This is the front half of a robot gripper's case; a back half closes it on the middle plane. Sizes run from the centre of its top. Two M3 screws from the arm enter the top at ±16 mm, 7 mm ahead of the middle plane. A linear actuator, 22 mm in diameter, comes down the centre and pushes or pulls with 300 N, and 360 N at its peak, against a flange 32 mm wide and 4.2 mm thick, whose lower face is 62 mm down. Below it slides a yoke 26 mm wide and 14 mm thick. Four finger links, 8 mm thick, turn on 3 mm pins at ±33 mm, 92 mm down, and ±44 mm, 90 mm down. A 5 mm cable leaves at the right on one arm and at the left on the other, 26 mm down, in a rubber boot with a 7 mm square neck. The line needs 100 a year.

Splitting the case on the pins' middle plane lets the actuator, yoke and links be laid in from the side, and the back lifts off for service once the gripper is off the arm, as two of the arm's screws hold its top too. Each half is milled from 6061 plate, inside first, and anodised black.

The half is 13 mm thick. The actuator's pocket is 11.1 mm deep and leaves a 1.9 mm wall. A slot across it traps the flange, so the 300 N, or 360 N at the peak, goes into the case and not into small screws.

Above, the case is 44 mm wide; at the knuckles it spreads to 99 mm, leaving 4 mm outside the outer pins. The links' slot is 4.2 mm deep, so each pin has 8.8 mm of reamed hole. The holes are 0.02 mm under size to hold the pins here; they are plugged for the anodising, which would close them by about 0.01 mm more.

Four M3 threads, 8 mm deep, take the screws from the back half. The cable's notch is 3 mm deep: with its twin it makes 6 mm and squeezes the boot's neck.

The part in build123d (millimetres):

```python
"""Palm front. One half of the gripper's case, s = -1 in front and 1 behind; z = 0 is its top."""

import math
from build123d import *

PALM_HALF, PALM_T, PALM_LENGTH, PALM_WAY, PALM_BEVEL, INNER_PIVOT, OUTER_PIVOT = 22, 13, 108, 26, 2.5, (33, -92), (44, -90)
LINK_T = 8
FINGER_W = 14
PIN_D = 3
PIN_GRIP = 0.02
YOKE_PIN = 9
PALM_SCREWS = [(16, -16), (-16, -16), (16, -48), (-16, -48)]
PALM_MOUNT = (32, 14)
ACTUATOR_D = 22
ACTUATOR_NOSE = -62
ACTUATOR_FLANGE = (32, 4.2)


def chamfered(points):
    """A polygon's corners; a third number on a corner is its chamfer."""
    out = []
    for before, p, after in zip(points[-1:] + points[:-1], points, points[1:] + points[:1]):
        if len(p) == 2:
            out.append(p)
            continue
        for q in (before, after):
            share = p[2] / math.dist(p[:2], q[:2])
            out.append((p[0] + (q[0] - p[0]) * share, p[1] + (q[1] - p[1]) * share))
    return out


def half_section(points, plane=Plane.XZ):
    """The sketch that a turned piece is revolved from: (radius, z), with a chamfer as a third number."""
    return plane * Face(Wire.make_polygon(chamfered(points)))


def outline(points, plane=Plane.XY):
    """A sketch from its corners; a third number on a corner is its radius."""
    face = Face(Wire.make_polygon([p[:2] for p in points]))
    if face.normal_at().Z < 0:
        face = Face(Wire.make_polygon([p[:2] for p in points[::-1]]))
    for p in points:
        if len(p) == 3:
            face = face.fillet_2d(p[2], [min(face.vertices(), key=lambda v: math.dist((v.X, v.Y), p[:2]))])
    return plane * face


def both_sides(points):
    """The whole outline from its right half."""
    return points + [(-p[0], *p[1:]) for p in points[::-1]]


def facing(at, way):
    """A place on a face that looks along way."""
    return Plane(origin=at, z_dir=way).location


PITCH = {2: 0.4, 2.5: 0.45, 3: 0.5, 4: 0.7, 5: 0.8, 6: 1, 8: 1.25, 10: 1.5, 12: 1.75, 16: 2}
CLEAR = {2: 2.4, 2.5: 2.9, 3: 3.4, 4: 4.5, 5: 5.5, 6: 6.6, 8: 9, 10: 11}
DRILL_POINT = math.tan(math.radians(20))


def holes(places, d, depth, kind="drill", blind=False, seat=None, sink=0.0):
    """Holes from the places inward. kind: drill, tap, ream or flat (bottomed); seat: a counterbore's diameter and depth; sink: a countersink's diameter."""
    wall = [(seat[0] / 2, 0), (seat[0] / 2, -seat[1]), (d / 2, -seat[1])] if seat else [(sink / 2, 0), (d / 2, (d - sink) / 2)] if sink else [(d / 2, 0)]
    wall.append((d / 2, -depth))
    if blind and kind in ("tap", "ream"):
        pilot, more = (d - PITCH[d], 2 * PITCH[d]) if kind == "tap" else (d - 0.2, 0.8)
        wall += [(pilot / 2, -depth), (pilot / 2, -depth - more)]
    tip = wall[-1][1] - (wall[-1][0] * DRILL_POINT if blind and kind != "flat" else 0)
    tool = Solid.revolve(half_section([(0, 0), *wall, (0, tip)]), 360, Axis.Z)
    add([place * tool for place in places], mode=Mode.SUBTRACT)


Y = Vector(0, 1, 0)
Z = Vector(0, 0, 1)


def pivots():
    return [(s * x, z) for s in (1, -1) for x, z in (INNER_PIVOT, OUTER_PIVOT)]


s = -1

(_, knuckle), room = INNER_PIVOT, FINGER_W / 2 + 0.2
wide, case = OUTER_PIVOT[0] + 5.5, ACTUATOR_D / 2 + 0.1
with BuildPart() as palm:
    extrude(outline(both_sides([(12, -PALM_LENGTH, 30), (INNER_PIVOT[0] - 4, knuckle - 9, 6.5), (wide, knuckle - 4, 5), (wide, knuckle + 9, 5), (PALM_HALF, knuckle + 17, 16),
                                (PALM_HALF, 0)]), Plane.XZ), -s * PALM_T)
    extrude(outline(both_sides([(60, -120), (60, knuckle + 14), (PALM_HALF, knuckle + 19), (PALM_HALF - 3, knuckle + 25, 3.2)]), Plane.XZ), -s * (LINK_T / 2 + 0.2), mode=Mode.SUBTRACT)
    extrude(outline(both_sides([(YOKE_PIN + 4.2, -120), (YOKE_PIN + 4.2, ACTUATOR_NOSE - 4, 3.2), (4, ACTUATOR_NOSE - 4), (4, 0)]), Plane.XZ), -s * room, mode=Mode.SUBTRACT)
    flange, top = ACTUATOR_FLANGE[0] / 2 + 0.1, ACTUATOR_NOSE + ACTUATOR_FLANGE[1] + 0.05
    extrude(outline(both_sides([(flange, ACTUATOR_NOSE, 2.1), (flange, top, 2.1), (case, top), (case, 0)]), Plane.XZ), -s * case, mode=Mode.SUBTRACT)  # the actuator and its flange
    for k in (1, -1):
        corner = [(PALM_HALF - PALM_BEVEL, PALM_T), (PALM_HALF, PALM_T - PALM_BEVEL), (PALM_HALF, PALM_T)]
        bevel, run_out = outline([(k * x, s * y) for x, y in corner], Plane.XY.offset(knuckle + 38)), Vector(k * PALM_BEVEL / 2, s * PALM_BEVEL / 2, -12)
        extrude(bevel, -knuckle - 38, Z, mode=Mode.SUBTRACT)
        extrude(bevel, run_out.length, run_out.normalized(), mode=Mode.SUBTRACT)
    extrude(outline(both_sides([(30, -PALM_WAY - 3), (30, 3 - PALM_WAY)]), Plane.XZ), -s * 3, mode=Mode.SUBTRACT)  # cable way
    holes([facing((x, s * PALM_T, z), s * Y) for x, z in pivots()], PIN_D + s * PIN_GRIP, PALM_T - LINK_T / 2 - 0.2, "ream")  # the back lifts off its pins
    if s > 0:
        holes([facing((x, PALM_T, z), Y) for x, z in PALM_SCREWS], CLEAR[3], PALM_T, seat=(6, 4))
    else:
        holes([facing((x, 0, z), Y) for x, z in PALM_SCREWS], 3, 8, "tap", blind=True)
    holes([Pos(x, s * PALM_MOUNT[1] / 2, 0) for x in (PALM_MOUNT[0] / 2, -PALM_MOUNT[0] / 2)], 3, 8, "tap", blind=True)

result = palm.part
```
